- Grips the stem of an exchangeable gauge probe so that it stays put to a fraction of a micrometre, yet doesn't bind the plunger inside.
- Datum: the probe's vertical axis for x and y, the shelf's top for z.
- Stem: steel tube, 8 h6, its top 17 above the shelf. Nothing else may stand higher than that.
- Shelf: steel, x −36 to −13, 25 wide, M3 threads at x −22, y ±5.
- On the +x side a support for the work slides up to this part. Every millimetre here lengthens the shortest shaft that can be tested.
- A screw head stands 5.6 out of that support's face, 54 below the shelf. The probe's cable, 4 thick, comes down in front of it from the stem's lower end, and mustn't be pinched.
- Axial force on the stem: 0.7 N in use, a few newtons when handled.
- Customers change probes with a hex key.
- 60 a year.

A set screw would dent the tube and pinch the plunger, so the clamp closes round the whole stem. The bore is 8 H7, at most 0.024 mm larger than the h6 stem, and needs little closing.

I mill it from 6061, which is softer than the stem and gives at about a third of the force that steel jaws need. It is a plate 10 mm thick and 22 mm wide, from x −36 to 8. Beyond the bore only 4 mm of metal remains, to keep the support close. It can't be much less: with the support against the plate, its screw head is 8 − 5.6 − 2 = 0.4 mm from the cable.

A 1 mm slit runs from x −16 through the bore and out of the free end, making two jaws. One M3 screw at x −7.5, between bore and slit root, draws them together. It passes freely through one jaw and threads into the other.

Two M3 screws in 3.4 mm holes hold the plate behind the slit, so fixing it doesn't strain the jaws. Their heads reach 13 mm above the shelf.

The part in build123d (millimetres):

```python
"""Probe clamp. The probe's axis stands at x 5, y 0, and the shelf's top lies at z 161."""

from build123d import *

UP = (0, 0, 1)
RIGHT = (1, 0, 0)
BACK = (0, 1, 0)
BOTH = (-1, 1)
HANGING = (Align.CENTER, Align.CENTER, Align.MAX)
PITCH = {3: 0.5, 4: 0.7, 5: 0.8, 6: 1, 8: 1.25, 10: 1.5, 12: 1.75}
TAP_DRILL = {3: 2.5, 4: 3.3, 5: 4.2, 6: 5, 8: 6.8, 10: 8.5, 12: 10.2}
CLEARANCE = {3: 3.4, 4: 4.5, 5: 5.5, 6: 6.6, 8: 9}
DRILL_POINT = 0.3  # length of a 118 degree point, in diameters
BRACKET_TOP = 161
BRACKET_SHELF_X = -31
PROBE_X = 5
PROBE_CLAMP_END, PROBE_CLAMP_W, PROBE_CLAMP_T = 13, 22, 10  # its end meets the work's support before the cable meets that support's screw
PROBE_CLAMP_SCREWS = [(-17, s * 5) for s in BOTH]
PROBE_SLIT_ROOT, PROBE_PINCH_X, PROBE_SLIT_W = -11, -2.5, 1
PROBE_PINCH_THREAD_L = 17
PROBE_D = 8  # 8 h6 gauge stem in an 8 H7 bore


def at(point, axis=UP, x_dir=None):
    """The place whose z axis points along axis."""
    return Location(Plane(point, x_dir=x_dir or (BACK if abs(axis[0]) == 1 else RIGHT if axis[0] == 0 else UP), z_dir=axis))


def across(width):
    return -width / 2, width / 2


def block(x, y, z, mode=Mode.ADD):
    """A box between two values on each axis."""
    with Locations((min(x), min(y), min(z))):
        Box(abs(x[1] - x[0]), abs(y[1] - y[0]), abs(z[1] - z[0]), align=Align.MIN, mode=mode)


def bore(points, face, d, depth):
    """Flat-bottomed or through holes in the face that looks along face."""
    with Locations(*[at(p, face) for p in points]):
        Cylinder(d / 2, depth, align=HANGING, mode=Mode.SUBTRACT)


def drill(points, face, d, depth):
    """Blind holes that end in the drill's point."""
    bore(points, face, d, depth)
    with Locations(*[at(p, face) * Pos(0, 0, -depth) for p in points]):
        Cone(0, d / 2, DRILL_POINT * d, align=HANGING, mode=Mode.SUBTRACT)


def tap(points, face, m, depth):
    """Blind tapped holes, drilled three pitches deeper than the thread."""
    bore(points, face, m, depth)
    drill(points, face, TAP_DRILL[m], depth + 3 * PITCH[m])


top, middle = BRACKET_TOP + PROBE_CLAMP_T, BRACKET_TOP + PROBE_CLAMP_T / 2
with BuildPart() as clamp:
    block((BRACKET_SHELF_X, PROBE_CLAMP_END), across(PROBE_CLAMP_W), (BRACKET_TOP, top))
    bore([(PROBE_X, 0, top)], UP, PROBE_D, PROBE_CLAMP_T)
    bore([(x, y, top) for x, y in PROBE_CLAMP_SCREWS], UP, CLEARANCE[3], PROBE_CLAMP_T)
    tap([(PROBE_PINCH_X, PROBE_CLAMP_W / 2, middle)], BACK, 3, PROBE_PINCH_THREAD_L)  # pinch screw from behind
    bore([(PROBE_PINCH_X, PROBE_CLAMP_W / 2, middle)], BACK, CLEARANCE[3], PROBE_CLAMP_W / 2)
    block((PROBE_SLIT_ROOT, PROBE_CLAMP_END), across(PROBE_SLIT_W), (BRACKET_TOP, top), Mode.SUBTRACT)

result = clamp.part
```
